Splashes and dust must not pass the seam between the housing and the removable cover of an outdoor charger, at −25 to 40 °C, and a fitter must be able to close the cover by hand with well under 100 N. Measured inward from a 221×150 outline with bowed edges (radii 560 and 320, corners 18), the cover's groove has its floor from 3.4 to 6.2 mm, with a bevel on the outer side that opens to 2.7, and the housing's plastic edge, from 2.9 to 4.3 mm, stops 2 mm short of that floor. The seal stays in the cover when it is taken off; 20,000 are needed a year.

Hand closing rules out a hard seal: the pressing edge covers some 900 mm², so even 0.1 MPa would take 90 N. Closed-cell EPDM sponge is soft enough, at an estimated 60 N, and does not soak up water.

It is 3 mm high. The 2 mm gap squeezes it by a third, which leaves some travel for a warped or uneven seam. The ring runs from 2.8 to 6.0 mm inside the outline, so its 3.2 mm width covers the pressing edge on both sides and is still wide enough to cut and handle. Its outer corner gives way against the groove's bevel.

A steel-rule die cuts the ring whole from self-adhesive sheet. There is no joint to leak, and the adhesive keeps it in the groove while the cover is off.

The part in CadQuery (millimetres):

```python
"""Gasket."""

from math import sqrt
import cadquery as cq

WIDTH = 221
HEIGHT = 150
TOP_R, SIDE_R, CORNER_R = 560, 320, 18
TONGUE_OUT = 2.8
GROOVE_IN = 6.2
GASKET_H = 3


def corner(inset):
    """Ends of the corner arc that is tangent to the bowed side and to a bowed top."""
    side, crown = cq.Vector(WIDTH / 2 - SIDE_R, 0), cq.Vector(0, HEIGHT / 2 - TOP_R)
    a, b, span = SIDE_R - CORNER_R, TOP_R - CORNER_R, (crown - side).Length
    along, way = (a * a - b * b + span * span) / (2 * span), (crown - side).normalized()
    centre = side + way * along + cq.Vector(-way.y, way.x) * sqrt(a * a - along * along)
    return [centre + (centre - hub).normalized() * (CORNER_R - inset) for hub in (side, crown)]


def outline(inset):
    """The bowed outline, drawn in by inset."""
    right = [(p.x, p.y) for p in corner(inset)]
    right = [(x, -y) for x, y in right[::-1]] + right
    points = right + [(-x, y) for x, y in right[::-1]] + right[:1]
    sketch = cq.Workplane("XY").moveTo(*points[0])
    for end, radius in zip(points[1:], (CORNER_R, SIDE_R, CORNER_R, TOP_R) * 2):
        sketch = sketch.radiusArc(end, inset - radius)
    return sketch.close()


# self-adhesive closed-cell EPDM sponge: about 60 N shuts the cover on it
gasket = (
    outline(TONGUE_OUT)
    .extrude(GASKET_H)
    .cut(outline(GROOVE_IN - 0.2).extrude(GASKET_H))
)

result = gasket
```
